This part carries the user's connections on top of a robot's outer arm, under a plastic cover; 3,000 a year. x is from the elbow axis, heights from the table. Below are M4 threads in the frame at (−66, ±14), height 308, and two spacers with M4 threads at (55, ±25), height 448. A motor 60 mm square fills the space around x = 0 up to 379. The cover's inner face is level at 450 to x = 82, then falls at 15°; four of its M4 screws need threads here, at (30, ±24) and 115 down the slope at ±22.

A conduit fitting (M32) stands at x = −20 and tugs as the arm moves. A lamp (M12) stands upright at x = 55. On the slope go three M12 air unions, an M12 button, a 15-pin D-sub and an RJ45. People push plugs in by hand.

The connections need a level part, a slope and a foot behind the motor, which one bent strip gives. I use 2 mm DC01, laser cut with all openings, bent five times and powder coated. The strip is 67 mm wide. From its foot on the frame a leg rises at x = −46, behind the motor. The level top rests on the two spacers, and the conduit fitting stands between leg and spacers, so its tug goes down both.

The slope sticks out 123 mm past the ridge, and a flat sheet would give when someone pushes a plug in. Both edges are therefore folded down as 12 mm lips, which make its section roughly thirty times as stiff. But they start 10 mm past the ridge, and the spacers stand 27 mm before it. The 37 mm of flat sheet between bends first: held by the spacers alone, the slope is less than twice as stiff at its free end as a flat sheet. It therefore needs the cover's two lowest screws, which hold that end.

Two millimetres are too thin for good M4 threads, so the cover's four screws get clinch nuts in 5.4 mm holes.

The part in CadQuery (millimetres):

```python
"""User panel. One strip: foot, leg, the level top that carries the conduit, and the slope with the user's ports, which two lips make a channel."""

import math
import cadquery as cq


def polar(r, angle, about=(0, 0)):
    return about[0] + r * math.cos(math.radians(angle)), about[1] + r * math.sin(math.radians(angle))


def bolt_circle(d, count, first=0.0, about=(0, 0)):
    return [polar(d / 2, first + 360 * k / count, about) for k in range(count)]


def both_sides(*points):
    """Each point, and its twin across a link's middle plane."""
    return [(x, side * y) for x, y in points for side in (1, -1)]


CLEAR = {3: 3.4, 4: 4.5, 5: 5.5, 6: 6.6}
DUCT_HOLE = 32.5
SHEET_T = 2
ROOF_Z = 453
RIDGE_X = 82
ROOF_SLOPE = 15
COVER_WALL = 3
ELBOW_DUCT_X = -20
ROOF_SCREWS = both_sides((30, 24))
FRAME_TOP = 308
PANEL_W, PANEL_TOP, PANEL_SLOPE_L = 67, ROOF_Z - COVER_WALL, 123
PANEL_LIP_H, PANEL_LIP_FROM = 12, 10  # both edges of the slope are folded down
PANEL_LEG_X, PANEL_FOOT_X, BEND_R = -46, -72, 2
PANEL_RIDGE_X = RIDGE_X - COVER_WALL * math.tan(math.radians(ROOF_SLOPE / 2))
PANEL_SLOPE = cq.Location((PANEL_RIDGE_X, 0, PANEL_TOP), (0, ROOF_SLOPE, 0))
PANEL_TIP_SCREWS = both_sides((115, 22))  # they hold the slope's free end up against the cover
PANEL_FEET, PILLARS = both_sides((-66, 14)), both_sides((55, 25))
CLINCH_HOLE = 5.4
USER_DSUB = dict(pitch=33.3, body_l=25, body_w=8.4)  # D-sub size A
LAN_JACK = dict(pitch=27, body_l=17, body_w=16)
PANEL_SOCKETS = [(USER_DSUB, (69, 3), 90), (LAN_JACK, (85, -13), 90)]  # socket, place, turn
BUTTON_AT = (18, -10)
AIR_AT = [(42, 0), (33, 16), (51, 16)]
LAMP_AT = (PILLARS[0][0], 0)  # upright on the level top, midway between the pillars
PANEL_HOLE = 12.3
SOCKET_HOLE = 3.2


def socket_screws(socket, at, turn=0):
    return bolt_circle(socket["pitch"], 2, turn, at)


def lip_block(width, height, bend):
    """A block along the slope, standing on the lips' lower edges, with its upper long edges rounded."""
    return (
        cq.Workplane("XY", origin=(PANEL_LIP_FROM, 0, -PANEL_LIP_H))
        .box(PANEL_SLOPE_L - PANEL_LIP_FROM, width, height, centered=(False, True, False))
        .edges("|X and >Z")
        .fillet(bend)
    )


# the strip, first with sharp bends
sides, bends = [], []
for t in (0, SHEET_T):
    tip = (PANEL_SLOPE * cq.Location((PANEL_SLOPE_L, 0, -t))).toTuple()[0]
    corners = [
        (PANEL_FOOT_X, FRAME_TOP + SHEET_T - t),
        (PANEL_LEG_X + t, FRAME_TOP + SHEET_T - t),
        (PANEL_LEG_X + t, PANEL_TOP - t),
        (PANEL_RIDGE_X - t * math.tan(math.radians(ROOF_SLOPE / 2)), PANEL_TOP - t),
        (tip[0], tip[2]),
    ]
    sides.append(corners)
    bends += zip(corners[1:4], [BEND_R + t, BEND_R + SHEET_T - t, BEND_R + SHEET_T - t])

upper, lower = sides
panel = cq.Workplane("XZ").polyline(upper + lower[::-1]).close().extrude(PANEL_W / 2, both=True)
for (x, z), radius in bends:
    panel = panel.edges(cq.selectors.NearestToPointSelector((x, 0, z))).fillet(radius)

# the lips
channel = lip_block(PANEL_W + 2 * (BEND_R + SHEET_T), PANEL_LIP_H, BEND_R + SHEET_T).cut(
    lip_block(PANEL_W + 2 * BEND_R, PANEL_LIP_H - SHEET_T, BEND_R)
)
panel = panel.union(channel.val().moved(PANEL_SLOPE))

# openings in the slope
slope = cq.Workplane(cq.Plane(PANEL_SLOPE))
panel = panel.copyWorkplane(slope).pushPoints(PANEL_TIP_SCREWS).hole(CLINCH_HOLE, SHEET_T)
panel = panel.copyWorkplane(slope).pushPoints(AIR_AT + [BUTTON_AT]).hole(PANEL_HOLE, SHEET_T)
for socket, at, turn in PANEL_SOCKETS:
    opening = (
        cq.Sketch()
        .push([at])
        .rect(socket["body_l"] + 1, socket["body_w"] + 1, angle=turn)
        .reset()
        .vertices()
        .fillet(1)
    )
    panel = panel.copyWorkplane(slope).placeSketch(opening).cutBlind(-SHEET_T)
    panel = panel.copyWorkplane(slope).pushPoints(socket_screws(socket, at, turn)).hole(SOCKET_HOLE, SHEET_T)

# holes in the level top and the foot
top = cq.Workplane("XY", origin=(0, 0, PANEL_TOP))
for d, at in ((DUCT_HOLE, [(ELBOW_DUCT_X, 0)]), (PANEL_HOLE, [LAMP_AT]), (CLINCH_HOLE, ROOF_SCREWS), (CLEAR[4], PILLARS)):
    panel = panel.copyWorkplane(top).pushPoints(at).hole(d, SHEET_T)
foot = cq.Workplane("XY", origin=(0, 0, FRAME_TOP + SHEET_T))
panel = panel.copyWorkplane(foot).pushPoints(PANEL_FEET).hole(CLEAR[5], SHEET_T)

result = panel
```
